This is the lower half of a robot vacuum's side-brush gearbox (500,000 a year, dust and hair), which also carries and stops the swinging brush arm. From the swing axis, with z = 0 at the joint with the upper half, it meets:
- the arm's hub: 13.8 mm journal, 20.2 mm flange above;
- the arm's top at z -9.3, lifting with up to 40 N, and its 22.6 mm well, whose two butts (radius 8.6 to 11.3, z -12.4 to -9.6) bring 110 N after 74° of swing;
- the arm's lug, at radius 11.8 to 13.5 and up to z -7.1, which sweeps between 176° and 259° from the x axis;
- the arm's return spring, whose 0.7 mm upper leg bears on the stop's flank at 149° and z -8.9, with up to 36 N mm;
- 2 mm gear pins at (-2.1, 24.3) and (3.4, 13.6);
- 2 mm screws at (-0.4, -15.1), (14.5, 5.3), (19, 36.7) and (-9.8, 11.9), the last clamping a 0.15 mm leaf;
- a 1 mm latch wire turning at (-5.8, 10.4);
- a 16.8 x 6.6 mm three-lead sensor board, its switch at (-12.5, 32.1);
- the chassis: 6 mm post at (16.5, -6.2), M2.5 screws at (24.6, 42.2) and (-10.8, 55).

The part is bearing, stop and housing at once, so it is one PC-ABS moulding from a two-plate mould parted at the joint, with 1.4 mm general walls. The upper mould half shapes the tops of the wing, of the nub beside the lug's window and of the tray's rear corner. If the walls above them leaned outward at 1°, as the rest of the outside does, they would be undercut by 0.08, 0.10 and 0.03 mm. So these walls lean inward at 1° instead, as the drum's does above the rest of the tray.

The hub turns in a 14.0 mm bore in the floor, with 0.2 mm of play, and its flange rests on that floor. Below it a thrust ring, interrupted at one side, ends 0.2 mm over the arm's top and takes the lift.

A 34° block hangs into the arm's well between radii 8.6 and 11.0. It overlaps the butts by 2.3 mm in height, so 110 N over about 2.3 x 2.3 mm gives 21 MPa.

The gear pins press into bosses with 0.02 mm of interference. The latch wire turns in a 1.2 mm hole in its own post, and the leaf lies in a bed as deep as it is thick, so the joint still closes. The sensor leads enter by an open notch, which lets a finished harness be laid in. A 0.8 mm lip locates the upper half.

The chassis post has a 6.2 mm hole and the M2.5 screws have 2.9 mm ear holes, which gives them 0.2 and 0.4 mm of play. A 6.0 mm hole has none on the 6 mm post, and 2.6 mm ear holes leave the screws only 0.1 mm, at up to 67 mm from that post. The upper half's ring round the same post is 6.0 mm at the joint, which is too tight as well, so its designer is asked to open it to 6.2 mm there.

CAD program (build123d, mm):

```python
"""Lower case. The joint with the upper half, the brief's z = 0, is at z = 26.5 here (SPLIT)."""

import math
from functools import cache
from build123d import *

def polar(radius, angle, about=(0, 0)):
    return (about[0] + radius * math.cos(math.radians(angle)), about[1] + radius * math.sin(math.radians(angle)))


def bearing(start, end):
    """The direction from one point to another, in degrees."""
    return math.degrees(math.atan2(end[1] - start[1], end[0] - start[0]))


def crossing(a, from_a, b, from_b):
    """The point at these distances from a and b, on the right of the line from a to b."""
    span = math.dist(a, b)
    corner = math.acos((from_a**2 + span**2 - from_b**2) / (2 * from_a * span))
    return polar(from_a, bearing(a, b) - math.degrees(corner), a)


WALL = 1.4
RIB = 1.0
DRAFT, RIB_DRAFT = 1.0, 0.6
LIP_HEIGHT, LIP_PLAY = 0.8, 0.1
LEAD_IN = 0.3
PIN_PRESS = 0.02
RUN = 0.2  # play of a moulded bore on what it runs on
MODULE = 0.5
PINION_TEETH, FIRST_TEETH, SECOND_TEETH, WHEEL_TEETH = 14, 37, 34, 42


def centres(teeth, other_teeth, module=MODULE):
    return module * (teeth + other_teeth) / 2


PIVOT = (0, 0)
MOTOR = (-2, 37)
SECOND = polar(centres(PINION_TEETH, WHEEL_TEETH), 76)
FIRST = crossing(MOTOR, centres(PINION_TEETH, FIRST_TEETH), SECOND, centres(PINION_TEETH, SECOND_TEETH))
HOME_ANGLE = -47
CLEAR_D = 2.3
COUNTERBORE_D = 4.2
BOSS_D = 4.6
PIN_D = 2.0
PIN_BOSS_D = 3.9
FIRST_PIN_Z = 19.4
SECOND_PIN_Z = 21.0
CASE_BOTTOM = 18.2
SPLIT = 26.5
FLOOR = CASE_BOTTOM + WALL
DRUM_R, SECOND_LOBE_R, FIRST_LOBE_R, CUP_R = 12.8, 11.6, 12.0, 17.6
WAIST_R = 2.6
PANEL_FROM, PANEL_TO = 178, 243
FRONT_BOSS, RIGHT_BOSS, REAR_BOSS = (-0.4, -15.1), (14.5, 5.3), (19, 36.7)
LEFT_BOSS = crossing(FIRST, FIRST_LOBE_R + WAIST_R, PIVOT, DRUM_R + WAIST_R)
BOSS_ROOTS = {FRONT_BOSS: (-0.4, -11), RIGHT_BOSS: (10, 6), LEFT_BOSS: (-6, 12), REAR_BOSS: (13, 36.7)}
BOSS_BOTTOM = 20.8
SCREW_SEAT = 21.6
FIN_SPAN, FIN_REACH, LEFT_FIN_REACH, FIN_T = 6.2, 16.4, 11.4, 1.3  # thick enough to fill
RING_AT = (16.5, -6.2)
RING_BORE = 6.2  # takes a 6 mm post of the chassis
EAR_D, EAR_HOLE, EAR_T, REAR_EAR_D, REAR_EAR_T = 5.6, 2.9, 1.5, 5.0, 2.4
RIGHT_EAR, REAR_EAR, EAR_RIB = (24.6, 42.2), polar(20, 116, MOTOR), ((-12.6, 49.9), (-13.8, 51.4))
EAR_ROOM_D = 5.5  # the wall is hollowed below the rear ear, as the upper half's is above it, for an M2.5 pan head and its boss
BOX = [(12, 32), (21.4, 32), (25.6, 38.2), (21.5, 39.9), (19.2, 46.4), (12, 46.4)]
BOX_HOLLOW = [(11, 33.3), (20.7, 33.3), (23.6, 37.6), (20.4, 38.9), (18.3, 45.1), (11, 45.1)]
BOX_BOTTOM, BOX_OPEN_TO = 12.5, 17.7
BOX_DIMPLE_AT, BOX_DIMPLE_D = (20.2, 33.4), 1.4
LEAD_NOTCH_ANGLE, LEAD_NOTCH_W, LEAD_NOTCH_Z, FENCE_R = 39, 2.2, SPLIT - 2, 7
TRAY_NOSE = (14.6, -13.7)
TRAY = [(TRAY_NOSE, 1.5), ((15.7, -9.4), 4.6), ((6.7, -0.2), 16.2), ((16.6, 11.2), 2), ((10, 9), 2), ((10, -6), 2)]
TRAY_TOP, TRAY_FLOOR, SKIRT_BOTTOM, SKIRT_FROM, SKIRT_TO = 24.5, BOSS_BOTTOM + WALL, 11.4, 13.7, -8
TRAY_APRON = [(2, -12), (5.5, -13.6), (11, -12.8), (14.2, -14.2), (13, -3)]
TRAY_CELLS = [[(17.4, 1.6), (21.2, 1.6), (20.6, 4.8), (17.8, 4.8)], [(17.8, 6.1), (20.2, 6.1), (17.6, 11.4), (16.6, 11.4), (16.6, 8.6)]]
WING = [(-14, 26), (-10, 45), (-15, 50.8), (-20.5, 53), (-21, 33)]
WING_TOP = 22.1
PEG_ROOT, PEG_TIP, PEG_W, PEG_TOP = (-12.5, 22), (-18.5, 16.4), 3.2, 21.6
SECTOR_TOP = 17.2
LUG_IN = 11.8
LUG_OUT = 13.5
LUG_TOP = 19.4
WINDOW_FROM, WINDOW_TO, NUB_SPAN = 166, 260, 6
WELL_R = 11.3
WELL_FLOOR = 14.1
STOP_ANGLE = 132
STOP_SPAN = 34
STOP_R = 8.6
JOURNAL_D = 13.8
FLANGE_TOP = FLOOR + WALL
THRUST_RING_R = 12.2
SWING_PLAY = 0.2
FIRST_Z = 21.2
SECOND_Z = 24.6
END_PLAY = 0.1
CARRIER_Z = FLANGE_TOP + END_PLAY
CAM_T = 1.9
LINK_POST = polar(11.9, 119)
LINK_POST_D = 3.0
LINK_L = 9.4
LINK_WIRE = 1.0
LINK_LEG = 4.8
LINK_Z = 24.7
GROOVE_W = LINK_WIRE + RUN
LINK_ROOM = 2.0
WAY_OUT = 8.8
LEAF_T = 0.15
LEAF_W = 3.4
LEAF_ANGLE = -68
LEAF_KNEE = 2.6
LEAF_DROP = 1.2
MAGNET_AT = (-32, 12.8)
SENSOR_AT = polar(math.hypot(*MAGNET_AT), bearing(PIVOT, MAGNET_AT) + HOME_ANGLE)
SENSOR_FROM = -2.8
SENSOR_TO = 14
SENSOR_W = 6.6
SENSOR_Z = FLOOR - 0.4
SENSOR_ANGLE = 82
SENSOR_FRAME = Location((*SENSOR_AT, SENSOR_Z), (0, 0, SENSOR_ANGLE))
LEAF_FRAME = Location((*LEFT_BOSS, 0), (0, 0, LEAF_ANGLE))
ON_BASE = (Align.CENTER, Align.CENTER, Align.MIN)


def disc(at, diameter):
    with BuildSketch() as sketch:
        with Locations(at):
            Circle(diameter / 2)
    return sketch.sketch


def polygon(corners):
    with BuildSketch() as sketch:
        Polygon(*corners, align=None)
    return sketch.sketch


def patch(x0, y0, x1, y1):
    return polygon([(x0, y0), (x1, y0), (x1, y1), (x0, y1)])


def fan(inner, outer, start, end, about=PIVOT):
    """A part of a ring, between two angles."""
    with BuildSketch() as sketch:
        with BuildLine():
            rim = CenterArc(about, outer, start, end - start)
            bore = CenterArc(about, inner, start, end - start)
            Line(rim @ 0, bore @ 0)
            Line(rim @ 1, bore @ 1)
        make_face()
    return sketch.sketch


def belt(circles, inset=0.0):
    """The outline of a belt that runs anticlockwise round circles (centre, radius)."""
    circles = [(centre, radius - inset) for centre, radius in circles]
    pairs = list(zip(circles, circles[1:] + circles[:1]))
    normals = [bearing(a, b) - math.degrees(math.acos((ra - rb) / math.dist(a, b))) for (a, ra), (b, rb) in pairs]
    with BuildSketch() as sketch:
        with BuildLine():
            for k, ((a, ra), (b, rb)) in enumerate(pairs):
                CenterArc(a, ra, normals[k - 1], (normals[k] - normals[k - 1]) % 360)
                Line(polar(ra, normals[k], a), polar(rb, normals[k], b))
        make_face()
    return sketch.sketch


def bar(start, end, width):
    return belt([(start, width / 2), (end, width / 2)])


def case_outline(inset=0.0, cup=CUP_R):
    """Drum, two gear lobes and motor cup, with a hollow blend between each and the next."""
    lobes = [(PIVOT, DRUM_R, 1.5), (SECOND, SECOND_LOBE_R, 1.4), (MOTOR, cup, 1.4), (FIRST, FIRST_LOBE_R, WAIST_R)]
    pairs = list(zip(lobes, lobes[1:] + lobes[:1]))
    blends = [crossing(a, ra + blend, b, rb + blend) for (a, ra, blend), (b, rb, _) in pairs]
    with BuildSketch() as sketch:
        with BuildLine():
            for k, ((a, ra, blend), (b, _, _)) in enumerate(pairs):
                start, end = bearing(a, blends[k - 1]), bearing(a, blends[k])
                CenterArc(a, ra - inset, start, (end - start) % 360)
                start, end = bearing(blends[k], b), bearing(blends[k], a)
                CenterArc(blends[k], blend + inset, start, (end - start) % 360)
        make_face()
    return sketch.sketch


def sensor_outline(gap=0.0):
    return patch(SENSOR_FROM - gap, -SENSOR_W / 2 - gap, SENSOR_TO + gap, SENSOR_W / 2 + gap)


def prism(sketch, bottom, top, mode=Mode.ADD):
    return extrude(sketch.moved(Pos(0, 0, bottom)), amount=top - bottom, dir=(0, 0, 1), mode=mode)


def drafted(sketch, wide, narrow, mode=Mode.ADD, draft=DRAFT):
    """Extrudes a sketch from the height where it is drawn to another, up or down, narrowing by the draft."""
    for face in sketch.faces():
        upward = face if face.normal_at().Z > 0 else -face
        solid = Solid.extrude_taper(upward, (0, 0, abs(narrow - wide)), draft)
        add((solid if narrow > wide else solid.mirror(Plane.XY)).moved(Pos(0, 0, wide)), mode=mode)


def boss(at, diameter, wide, narrow, mode=Mode.ADD, draft=DRAFT):
    """A round drafted boss or pocket, with that diameter at the first height."""
    height = abs(narrow - wide)
    radii = (diameter / 2, diameter / 2 - height * math.tan(math.radians(draft)))
    with Locations((*at, min(wide, narrow))):
        Cone(*(radii if narrow > wide else radii[::-1]), height, align=ON_BASE, mode=mode)


def bore(at, diameter, mouth, end, lead_in=0.0):
    """A straight hole from the height of its mouth to another."""
    prism(disc(at, diameter), min(mouth, end), max(mouth, end), Mode.SUBTRACT)
    if lead_in:
        boss(at, diameter + 2 * lead_in, mouth, mouth + math.copysign(1.5 * lead_in, end - mouth), Mode.SUBTRACT, 45)


def cored(at, diameter, mouth, end, lead_in=0.0):
    """A deep hole, with the draft of its core pin; it has that diameter half way down."""
    at_mouth = diameter + abs(end - mouth) * math.tan(math.radians(RIB_DRAFT))
    boss(at, at_mouth, mouth, end, Mode.SUBTRACT, RIB_DRAFT)
    if lead_in:
        boss(at, at_mouth + 2 * lead_in, mouth, mouth + math.copysign(1.5 * lead_in, end - mouth), Mode.SUBTRACT, 45)


def tray_pockets():
    """The tray is open toward the front; ribs split off two cells beside the right boss."""
    mouth = polygon([(5, -16), (SKIRT_FROM, -16), (SKIRT_FROM, TRAY_NOSE[1]), TRAY_NOSE, (14, -4), (5, -4)])
    return belt(TRAY, 1.2) + mouth - disc(PIVOT, 2 * DRUM_R - 1) - patch(5, 0.3, 25, 15) + [polygon(cell) for cell in TRAY_CELLS]


def leaf_bed():
    return bar(PIVOT, (LEAF_KNEE + 2, 0), LEAF_W + RUN).moved(LEAF_FRAME)


def leaf_pit():
    """The part of the bed over which the leaf slopes down into the case."""
    return leaf_bed() & patch(LEAF_KNEE - 0.3, -LEAF_W, LEAF_KNEE + 5, LEAF_W).moved(LEAF_FRAME)


def window_nub():
    return fan(DRUM_R - RIB, LUG_OUT, WINDOW_FROM - NUB_SPAN, WINDOW_FROM)


def lead_notch():
    return bar(*(polar(CUP_R + reach, LEAD_NOTCH_ANGLE, MOTOR) for reach in (-3, 0)), LEAD_NOTCH_W)


@cache
def make_lower_case():
    with BuildPart() as tray:
        drafted(belt(TRAY), TRAY_TOP, SKIRT_BOTTOM, draft=RIB_DRAFT)
        beside_skirt = belt(TRAY, WALL) + patch(0, SKIRT_TO, 25, 15) + patch(0, -18, SKIRT_FROM, 0) + patch(*TRAY_NOSE, 0, 0)
        drafted(beside_skirt, SKIRT_BOTTOM, BOSS_BOTTOM, Mode.SUBTRACT, RIB_DRAFT)
        drafted(tray_pockets(), TRAY_TOP, TRAY_FLOOR, Mode.SUBTRACT)
        prism(polygon(TRAY_APRON), BOSS_BOTTOM, TRAY_FLOOR)
        bore(RING_AT, RING_BORE, TRAY_FLOOR, BOSS_BOTTOM)
    with BuildPart() as box:
        drafted(polygon(BOX), SPLIT, BOX_BOTTOM, draft=RIB_DRAFT)
        drafted(polygon(BOX_HOLLOW), BOX_BOTTOM, SPLIT - EAR_T, Mode.SUBTRACT, RIB_DRAFT)
        drafted(patch(0, 25, BOX_OPEN_TO, 55), BOX_BOTTOM, CASE_BOTTOM, Mode.SUBTRACT, 3)
        prism(belt([(RIGHT_EAR, EAR_D / 2), ((19, 43), 2), ((22.2, 38.2), 2)]), SPLIT - EAR_T, SPLIT)
    with BuildPart() as wing:
        drafted(polygon(WING), WING_TOP, CASE_BOTTOM)
        with BuildSketch(Plane.YZ):
            Polygon((45, CASE_BOTTOM), (54, CASE_BOTTOM), (54, WING_TOP - RIB), align=None)
        extrude(amount=-25, mode=Mode.SUBTRACT)
        drafted(polygon([(-19.4, 44), (-16.8, 49.8), (-19.4, 51.2)]), WING_TOP, WING_TOP - 0.5, Mode.SUBTRACT)
    with BuildPart() as part:
        # Tub, with the tray, lead box, wing, peg and ear round it
        drafted(case_outline(), SPLIT, CASE_BOTTOM)
        add([tray.part, box.part, wing.part])
        drafted(fan(DRUM_R - RIB, DRUM_R + 0.15, -80, 15), TRAY_FLOOR - 0.5, SPLIT)
        drafted(bar(PEG_ROOT, PEG_TIP, PEG_W), PEG_TOP, CASE_BOTTOM)
        drafted(bar(PEG_ROOT, polar(2.5, bearing(PEG_ROOT, PEG_TIP), PEG_ROOT), PEG_W), PEG_TOP, SPLIT)
        prism(belt([(REAR_EAR, REAR_EAR_D / 2), (EAR_RIB[1], 0.8), (EAR_RIB[0], 0.8), ((-6, 52.5), 1)]), SPLIT - REAR_EAR_T, SPLIT)
        drafted(bar(*EAR_RIB, RIB + 0.2), SPLIT - REAR_EAR_T, CASE_BOTTOM + WALL, draft=RIB_DRAFT)
        # The upper mould half shapes the walls above the wing, the tray's rear corner and the window's nub, so they lean inward
        for at, radius, ledge, top in (
            (MOTOR, CUP_R, polygon(WING), WING_TOP),
            (SECOND, SECOND_LOBE_R, belt(TRAY), TRAY_TOP),
            (PIVOT, DRUM_R, window_nub(), LUG_TOP + WALL),
        ):
            with BuildPart():
                boss(at, 2 * (radius + 0.15), top, SPLIT)
                prism(ledge, top, SPLIT, Mode.INTERSECT)
        # Screw bosses; fins guard the heads of the front and the left screw
        for at, root in BOSS_ROOTS.items():
            drafted(bar(at, root, BOSS_D + 0.2), SPLIT, SCREW_SEAT)
        drafted(bar(RIGHT_BOSS, BOSS_ROOTS[RIGHT_BOSS], BOSS_D + 0.3), TRAY_TOP, SPLIT)
        x, y = FRONT_BOSS
        drafted(patch(x - FIN_SPAN / 2, y, x + FIN_SPAN / 2, -11.5), SPLIT, SCREW_SEAT)
        for side in (-1, 1):
            fin = x + side * FIN_SPAN / 2
            drafted(patch(fin - FIN_T / 2, -FIN_REACH, fin + FIN_T / 2, -11.5), SPLIT, CASE_BOTTOM, draft=RIB_DRAFT)
            fin = LEFT_BOSS[1] + side * FIN_SPAN / 2
            drafted(patch(-LEFT_FIN_REACH, fin - FIN_T / 2, -7, fin + FIN_T / 2), SPLIT, CASE_BOTTOM, draft=RIB_DRAFT)
        drafted(patch(-LEFT_FIN_REACH, LEFT_BOSS[1] - FIN_SPAN / 2, -6, LEFT_BOSS[1] + FIN_SPAN / 2), SPLIT, SCREW_SEAT)
        # Web beside the leaf's bed; lip, which stops short of the rear ear and the leaf; and gear room
        drafted(patch(-LEFT_FIN_REACH + 0.2, 4, -8, LEFT_BOSS[1] - FIN_SPAN / 2), SPLIT, SPLIT - LEAF_DROP - WALL)
        lip = case_outline(WALL / 2 + LIP_PLAY / 2) - disc(REAR_EAR, EAR_ROOM_D + 3.6) - disc(LEFT_BOSS, 3 * BOSS_D)
        prism(lip, SPLIT, SPLIT + LIP_HEIGHT)
        drafted(case_outline(WALL), SPLIT + LIP_HEIGHT, FLOOR, Mode.SUBTRACT)
        prism(fan(DRUM_R - 0.3, DRUM_R + 1, PANEL_FROM, PANEL_TO), SPLIT - 0.6, SPLIT, Mode.SUBTRACT)
        # Swing bearing: the hub's bore, and the thrust ring over the arm
        boss(PIVOT, JOURNAL_D + RUN, FLOOR, CASE_BOTTOM, Mode.SUBTRACT, RIB_DRAFT)
        boss(PIVOT, JOURNAL_D + RUN + 2 * LEAD_IN, FLOOR, FLOOR - 1.5 * LEAD_IN, Mode.SUBTRACT, 45)
        prism(fan(WELL_R - 0.4, THRUST_RING_R, WINDOW_TO + 3, WINDOW_FROM + 357), SECTOR_TOP + SWING_PLAY, CASE_BOTTOM)
        # The stop, which hangs in the arm's well
        stop = fan(STOP_R, WELL_R - 0.3, STOP_ANGLE - STOP_SPAN / 2, STOP_ANGLE + STOP_SPAN / 2)
        drafted(stop, CASE_BOTTOM, WELL_FLOOR + 0.5, draft=RIB_DRAFT)
        # The window in which the arm's lug runs, with a nub at its end
        prism(fan(LUG_IN - WALL, DRUM_R - RIB, WINDOW_FROM - 6, WINDOW_TO + 6), FLOOR, LUG_TOP + WALL)
        prism(window_nub(), CASE_BOTTOM, LUG_TOP + WALL)
        fin_notch = patch(x - FIN_SPAN / 2 - FIN_T, -LUG_OUT - 0.3, x - (FIN_SPAN - FIN_T) / 2, -LUG_IN)
        prism(fan(LUG_IN - 0.3, LUG_OUT + 0.3, WINDOW_FROM, WINDOW_TO) + fin_notch, CASE_BOTTOM, LUG_TOP + 0.3, Mode.SUBTRACT)
        # Seats of the gear pins
        for at, gear_z, pin_z in ((FIRST, FIRST_Z, FIRST_PIN_Z), (SECOND, SECOND_Z, SECOND_PIN_Z)):
            boss(at, PIN_BOSS_D, FLOOR, gear_z - END_PLAY, draft=RIB_DRAFT)
            bore(at, PIN_D - PIN_PRESS, gear_z - END_PLAY, pin_z, LEAD_IN / 2)
        # Post and room of the latch link, and the leaf's bed, where the left screw clamps it between the halves
        boss(LINK_POST, LINK_POST_D, FLOOR, CARRIER_Z + CAM_T, draft=RIB_DRAFT)
        drafted(bar(LINK_POST, link_tip(WAY_OUT), LINK_ROOM), SPLIT, CARRIER_Z + CAM_T, Mode.SUBTRACT)
        bore(LINK_POST, GROOVE_W, CARRIER_Z + CAM_T, LINK_Z - LINK_LEG, LEAD_IN)
        prism(leaf_bed(), SPLIT - LEAF_T, SPLIT, Mode.SUBTRACT)
        prism(leaf_pit(), SPLIT - LEAF_DROP, SPLIT, Mode.SUBTRACT)
        # Seat of the sensor board; its leads are laid in an open notch, and behind a fence round the pinion
        prism(sensor_outline(RUN / 2).moved(SENSOR_FRAME), 0, FLOOR - SENSOR_Z, Mode.SUBTRACT)
        prism(lead_notch(), LEAD_NOTCH_Z, SPLIT + LIP_HEIGHT, Mode.SUBTRACT)
        drafted(fan(FENCE_R - WALL, FENCE_R, 0, 150, MOTOR), FLOOR, SPLIT - 1, draft=RIB_DRAFT)
        # Holes
        for at in BOSS_ROOTS:
            cored(at, CLEAR_D, BOSS_BOTTOM, SPLIT)
        bore(RIGHT_BOSS, COUNTERBORE_D, BOSS_BOTTOM, SCREW_SEAT)
        for at in (RIGHT_EAR, REAR_EAR):
            bore(at, EAR_HOLE, SPLIT, SPLIT - REAR_EAR_T)
        boss(REAR_EAR, EAR_ROOM_D + 0.12, CASE_BOTTOM, SPLIT - REAR_EAR_T, Mode.SUBTRACT, RIB_DRAFT)
        bore(BOX_DIMPLE_AT, BOX_DIMPLE_D, SPLIT, SPLIT - 0.5)
    return part.part


def link_tip(radius):
    """Where the link's tip stands in the case, at that distance from the pivot."""
    return crossing(LINK_POST, LINK_L, PIVOT, radius)


result = make_lower_case()
```
